A cabinet's cooling unit is to be brazed and tested at the bench, then slid in whole from behind through a 620 mm wide opening; this part carries it, about 10 kg. Take x from the cabinet's middle, y from its front and height from the base plate it rests on.

Base screws, 4.2 mm thick, are at x = -120 and 205, y = 170 and 550. The 7.5 kg compressor stands on four M6 mounts at x = 55 and 125, y = 355 and 525.

The condenser's underside, x = -90 to 210, is 23 mm up and centred on y = 40; air must not slip beneath it. Its fan wall stands at y = 100. A 19 mm drier runs front to back at x = 238, height 38, centred on y = 253, and thin tubing at the same height needs holding at y = 398. A loose water pan 19 mm high must stop at y = 570. One thousand are made yearly, for damp air.

Once the pipes are brazed, a limp carrier would strain the joints whenever the unit is lifted. I choose 2 mm galvanised steel with three upturned edges, laser cut and bent. The fan wall can be welded to it, and it needs no paint but a touch of zinc-rich paint where the welds burn off the coating.

The floor is about 390 mm wide and 530 long, which passes the rear opening easily. Each edge has a second job:

- The front lip at y = 40 rises 22.5 mm, to within 0.5 mm of the condenser, and blocks the air path beneath it.
- The rear lip at y = 570 is as high and stops the water pan.
- The right wall rises 58 mm, and its inner face just touches the drier. Pairs of 6 × 2.5 mm slots let cable ties hold the drier and the thin tubing against it.

Four 6 mm holes take clinched M6 studs for the compressor. The base screws pass 4.5 mm holes.

The model, in OpenSCAD:

```openscad
// Unit tray. The cooling unit is brazed and tested on it, and slides in whole. Its front lip shuts the shroud under the coil, its rear lip stops the pan.
// Here z counts from the ground under the cabinet: the base plate's top, the brief's zero height, is at BASE_Z.

$fn = 96;

LIP = 20;
BASE_Z = 83;
BASE_T = 2;
CLEAR = 4.5;
GRILLE_Z = 196;
ROWS = 6;
ROW_PITCH = 30;
SOCKET = 8;
ROW_Z = [for (k = [0 : ROWS - 1]) (k - (ROWS - 1) / 2) * ROW_PITCH];
FIN_H = 180;
EVAP_FIN = [60, 3, 140];
COND_FIN = [30, 3, 100];
EVAP_L = EVAP_FIN[1] * EVAP_FIN[2];
COND_L = COND_FIN[1] * COND_FIN[2];
STUB = 10;
COND_OFF = 60;
TAIL_OUT = 18;
TAIL_L = 166;
COND_AT = [(EVAP_L - COND_L) / 2, 40, GRILLE_Z];
TAIL_X = EVAP_L / 2 + STUB + TAIL_OUT;
SHROUD_Y = COND_AT.y + COND_OFF;
COND_END = COND_AT.y + TAIL_L;
TRAY_X = -140;
TRAY_Y = 570;
TRAY_SCREWS = [for (x = [-120, 205], y = [170, 550]) [x, y]];
COMP_AT = [90, 440];
COMP_FEET = [for (x = [-35, 35], y = [-85, 85]) [x, y]];
MOUNTS = [for (foot = COMP_FEET) COMP_AT + foot];
DRIER_D = 19;
DRIER_L = 110;
TRAY_EDGE = TAIL_X + DRIER_D / 2 + BASE_T;
DRIER_AT = [TAIL_X, COND_END - SOCKET, GRILLE_Z + ROW_Z[0]];
LOOP_AT = DRIER_AT + [0, 200, 0];
TIE_SLOT = [6, 2.5];
LINE_TIES = [[DRIER_AT.y + DRIER_L / 2, DRIER_D], [LOOP_AT.y, 5]];  // y, and the loop's height

module drill(points, d, reach = 6) {
    for (p = points)
        translate([p.x, p.y, BASE_Z])
            cylinder(d = d, h = 2 * reach, center = true);
}

module pierce(points, size, reach = 6) {
    for (p = points)
        translate([TRAY_EDGE, p[0], p[1]])
            cube([2 * reach, size[0], size[1]], center = true);
}

// A rectangle with its corner at the origin rounded.
module rounded_corner(w, h, r) {
    hull() {
        translate([r, r]) circle(r);
        translate([r, 0]) square([w - r, h]);
        translate([0, r]) square([w, h - r]);
    }
}

// Bent sheet: its outside corner is at the origin, the base runs along x and the lip along y.
module folded(base, lip, length, t = BASE_T) {
    linear_extrude(length)
        difference() {
            rounded_corner(base, lip, 2 * t);
            translate([t, t]) rounded_corner(base, lip, t);
        }
}

start = COND_AT.y + 2 * BASE_T;
end = TRAY_Y - 2 * BASE_T;
lip = GRILLE_Z - FIN_H / 2 - 0.5;

difference() {
    union() {
        // base and side wall
        translate([TRAY_EDGE, end - BASE_T, BASE_Z])
            rotate([90, 0, 0])
                mirror([1, 0, 0])
                    folded(TRAY_EDGE - TRAY_X, DRIER_AT.z + LIP - BASE_Z, end - start - 2 * BASE_T);
        // front lip
        translate([COND_AT.x - COND_L / 2 + 0.5, COND_AT.y, BASE_Z])
            rotate([90, 0, 90])
                folded(SHROUD_Y - COND_AT.y, lip - BASE_Z, COND_L - 1);
        // rear lip
        translate([TRAY_X, TRAY_Y, BASE_Z])
            rotate([90, 0, 90])
                mirror([1, 0, 0])
                    folded(TRAY_Y - SHROUD_Y, lip - BASE_Z, TRAY_EDGE - LIP - TRAY_X);
    }
    drill(MOUNTS, 6);
    drill(TRAY_SCREWS, CLEAR);
    pierce([for (tie = LINE_TIES, s = [-1, 1]) [tie[0], DRIER_AT.z + s * (tie[1] + TIE_SLOT[1]) / 2]], TIE_SLOT);
}
```
